- Joins shaft, magnet ring and propeller of a flooded outer-rotor motor.
- Datum: the shaft's shoulder, z = 0, z toward the propeller.
- Shaft: above the shoulder a 4.025 mm neck.
- A bearing flange, 9 mm across, lies 0.1 mm below the shoulder and takes the ahead thrust of 15 N from this part.
- The fixed windings reach z = 1.4 between radius 6.3 and 10.5.
- Magnet ring: bore 25 mm, outside 28 mm, its upper end at z = 5.9. It runs 0.3 mm from the stator.
- The propeller slips over the 28 mm ring, rests on this part's outer end and is held by two M2.5 screws, 13 mm apart. Two water slots go through it, 3 mm wide and from radius 8.5 to 13.5, at right angles to the screws.
- Torque: 0.15 N·m steady, 0.25 N·m peak.
- The motor is cooled only by water that flows through it.
- Eight a year, for fresh and salt water.

Magnets running 0.3 mm from the stator need a seat true to the shaft, so the 24.95 mm seat and the 4 mm bore are turned in one chucking. The hub is 6061-T6, hard-anodised for life in water.

A 9 mm boss, 2.4 mm high, runs on the bearing flange and lifts the disc 1 mm clear of the windings. The neck presses into about 7 mm of bore.

The magnet ring is glued to a seat 3.5 mm long and stops against a 28 mm rim. At peak torque the glue carries 0.25 / 0.0125 = 20 N over some 250 mm², below 0.1 MPa.

The disc is 5 mm thick, which gives the two M2.5 threads their full length. Torque goes straight from ring to propeller through it, not through the shaft. Two 3 mm holes at radius 10, at right angles to the screws, let cooling water through.

The model, in CadQuery:

```python
"""Rotor hub. The shaft's shoulder, z = 0 in the brief, is at z = 19.1 here; z points toward the propeller in both."""

import cadquery as cq

SIDES = (-1, 1)
BREAK = 0.3
STOP_L = 4
STACK_L = 14
ROTOR_D = 28
ROTOR_BORE = 25
BUSH_FLANGE_T = 1
GLUE_FIT = 0.05
END_PLAY = 0.1
SHOULDER_Z = STOP_L + STACK_L + BUSH_FLANGE_T + END_PLAY
NECK_D = 4
HUB_FROM = 21.5
HUB_RIM = 25
HUB_TO = 26.5
HUB_BOSS_D = 9
VENT_D, VENT_R = 3, 10  # water flushes and cools the motor through the hub
PROP_SCREW_R = 6.5

PROP_HOLES = [(x * PROP_SCREW_R, 0) for x in SIDES]
VENT_HOLES = [(0, y * VENT_R) for y in SIDES]

seat, c = (ROTOR_BORE - GLUE_FIT) / 2, BREAK
hub = (
    cq.Workplane("XZ")
    .polyline([
        (NECK_D / 2, SHOULDER_Z + c),
        (NECK_D / 2 + c, SHOULDER_Z),
        (HUB_BOSS_D / 2, SHOULDER_Z),
        (HUB_BOSS_D / 2, HUB_FROM),
        (seat - c, HUB_FROM),
        (seat, HUB_FROM + c),
        (seat, HUB_RIM),
        (ROTOR_D / 2, HUB_RIM),
        (ROTOR_D / 2, HUB_TO - c),
        (ROTOR_D / 2 - c, HUB_TO),
        (NECK_D / 2, HUB_TO),
    ])
    .close()
    .revolve(360, (0, 0, 0), (0, 1, 0))
    .faces(">Z")
    .workplane(origin=(0, 0, HUB_TO))
    .pushPoints(PROP_HOLES)
    .hole(2.5)
    .faces(">Z")
    .workplane(origin=(0, 0, HUB_TO))
    .pushPoints(VENT_HOLES)
    .hole(VENT_D)
)

result = hub
```
